- Carries a soft press pad under a heated steel platen, and is exchanged with the pad when that wears.
- Platen: underside 150 x 150 mm, at up to 250 °C. From its centre, M4 threads lie at x = ±68, y = ±60 mm.
- Pad: silicone, 90 mm in x, 148 mm in y, 2 mm thick, glued to the lower face about the centre.
- Force: 10 kN, pressed through the pad on a part of 70 x 140 mm.
- Heat must pass to the pad evenly, and nothing may stand below the lower face except the pad.
- An exchange is done from below, with the platen in place.
- 20 a year, plus spares.

This is a wearing part, so it should be cheap: a flat 150 x 150 mm plate, laser-cut from 3 mm DC01 with 6 mm corner radii.

Steel is chosen for the heat. From room temperature to 250 °C, aluminium would outgrow the steel platen by about 0.34 mm between holes 136 mm apart, and countersunk screws allow no sliding. Steel grows with it and stays flat.

The four M4 holes are countersunk from below. The sinks are 2.2 mm deep, so the heads sit flush within the 3 mm. They also lie 18 mm outside the pad's edge, so the plate comes off with its pad still glued on. At about 1 MPa the plate is simply squeezed against the platen and doesn't bend.

Nickel plating keeps the hot steel from rusting and scaling, where paint would burn.

The model, in CadQuery:

```python
"""Die plate."""

import cadquery as cq

SIDES = (-1, 1)


def corners(a, b):
    return [(i * a, j * b) for i in SIDES for j in SIDES]


CLEARANCE = {3: 3.4, 4: 4.5, 5: 5.5, 6: 6.6, 8: 9}
COUNTERSINK = 2.24
PLATEN = (150, 150, 18)
DIE_T = 3
DIE_HOLES = corners(68, 60)

result = (
    cq.Workplane("XY")
    .box(*PLATEN[:2], DIE_T, centered=(True, True, False))
    .edges("|Z")
    .fillet(6)
    .faces("<Z")
    .workplane(origin=(0, 0, 0))
    .pushPoints(DIE_HOLES)
    .cskHole(CLEARANCE[4], COUNTERSINK * 4, 90)
)
```
